Please design one half of the vacuum box for a small sputter ion pump. Two identical halves meet on the mid-plane between the magnets and enclose the pumping element, which is 58 mm high and 44 mm wide and slides in from one end.

- An end wall closes each end. Each has a pilot 59.5 x 45.5 mm, corner radius 2 mm, which enters the box by 1 mm, and a rim 62 x 48 mm that sits on the box's edge. The rims are 92 mm apart.
- The magnets face each other across 52 mm, and their field must pass through the box undisturbed. Steel plates above and below are 67 mm apart.
- Outside is air at 1 bar, inside is ultra-high vacuum. A 150 N knock on the connector, 169 mm from the inlet end, bends the box there with 25 N·m.
- It is baked at up to 300 °C.

We need 2,000 a year.

The box has to be thin, because every millimetre of width pushes the magnets apart, yet its flat sides carry 1 bar. I use 2 mm 316L sheet, laser cut and bent. It is non-magnetic, so the field passes through, and it stands the bake.

Each half is a channel 64 mm wide with 25 mm legs, 92 mm long. A pair is 50 mm thick, 1 mm clear of each magnet. Inside it measures 60 x 46 mm, which gives the pilots 0.25 mm a side and the element 1 mm.

The largest panel is 60 x 90 mm between the pilots. As a clamped plate it sees 0.454 x 0.1 x 60² / 2² = 41 MPa. Sheet of 1 mm would see 163 MPa, against a cold yield of 170 MPa. The knock adds only 25,000 / 7,200 = 3.5 MPa.

Splitting the box through its narrow sides puts both weld seams toward the steel plates, where there is 1.5 mm of room, and keeps beads out of the magnet gap. The 2 mm inside bend radius matches the pilots' corners.

CAD program (FreeCAD, mm):

```python
"""Body half, lying on its back: the magnet's side is z = 0, the mid-plane z = 25.

The steel plates above and below the pump are here at either side, along y; x = 0 is mid-length.
"""

import FreeCAD as App
import Part
from FreeCAD import Vector

BODY_L, BODY_W, BODY_H, BODY_T, BODY_BEND = 92, 50, 64, 2, 2
width = BODY_H
leg = BODY_W / 2
length = BODY_L
thickness = BODY_T
radius = BODY_BEND


def bent_block(w, z, r):
    """Block from z up to the leg's end, with its two long bottom edges rounded."""
    block = Part.makeBox(length, w, leg - z, Vector(-length / 2, -w / 2, z))
    edges = [e for e in block.Edges
             if abs(e.CenterOfMass.x) < 1e-4 and abs(e.CenterOfMass.z - z) < 1e-4]
    return block.makeFillet(r, edges)


outer = bent_block(width, 0, radius + thickness)
inner = bent_block(width - 2 * thickness, thickness, radius)

result = outer.cut(inner).removeSplitter()
Part.show(result)
```
